We need a fixed tube that takes a robot's harness up through its hollow waist reducer and keeps the gearing's grease away from the cables. 1,000 a year.

Datum: the underside of the reducer's fixed carrier, z up.
- The carrier has four M5 threads on a 74 mm circle, opening downward, and a 60.03 mm bore from z = 0 to 45.
- Below z = 0 there is a 98 mm opening in the base.
- From z = 46 to 119 a gear with a 63 mm bore spins round the tube at 1,100 rpm.
- A 60 × 80 × 8 lip seal in the turret sits at z = 122 to 130 and turns at up to 180 °/s. It is pushed down over the tube's top unseen.
- Nothing may stand above z = 135.

Grease must not creep down the carrier's bore either. The harness twists ±170° inside and needs at least 45 mm clear.

The seal decides the outside: 60 mm, ground where the lip runs. At 30 rpm the lip slides at only 0.09 m/s, so C45 serves without hardening. The same 60 mm fills the carrier's bore and leaves 1.5 mm all round to the spinning gear.

A 52 mm bore gives the harness its room and leaves a 4 mm wall. Both mouths are bevelled, as the cables rub there when they twist.

The foot is an 86 mm flange, 6 thick, which passes the base's opening and takes four M5 screws from below. At z = 20 a groove holds a 1.5 mm O-ring. Its floor is 57.6 across, so the ring is squeezed by about a fifth against the carrier, and 2.8 mm of wall remains.

The tube ends at z = 133. Its last 3.5 mm taper from 60 to 56, so the seal's lip slides on without turning over.

It is turned from thick tube, drilled, ground and blackened.

The part in CadQuery (millimetres):

```python
"""Cable tube."""

import cadquery as cq

THIN_CORD = 1.5
CLEARANCE = {3: 3.3, 4: 4.5, 5: 5.5, 6: 6.6, 8: 9, 10: 11, 12: 13.5}

TUBE_D = 60
TUBE_OUT = [(85, -6), (86, -5.5), (86, 0), (TUBE_D, 0), (TUBE_D, 129.5), (TUBE_D - 4, 133)]
TUBE_BORE = [(55, -6), (52, -4.5), (52, 132), (54, 133)]
TUBE_RING_Z = 20
TUBE_GROOVE = (TUBE_D - 1.6 * THIN_CORD, TUBE_RING_Z - 1, TUBE_RING_Z + 1)  # floor, from, to

floor, low, high = TUBE_GROOVE
groove = (
    cq.Workplane("XY", origin=(0, 0, low))
    .circle(TUBE_D / 2)
    .circle(floor / 2)
    .extrude(high - low)
)

tube = (
    cq.Workplane("XZ")
    .polyline([(d / 2, z) for d, z in TUBE_OUT + TUBE_BORE[::-1]])
    .close()
    .revolve(360, (0, 0), (0, 1))
    .cut(groove)
    .faces("<Z")
    .workplane(origin=(0, 0, 0))
    .polarArray(74 / 2, 45, 360, 4)
    .hole(CLEARANCE[5])
)

result = tube
```
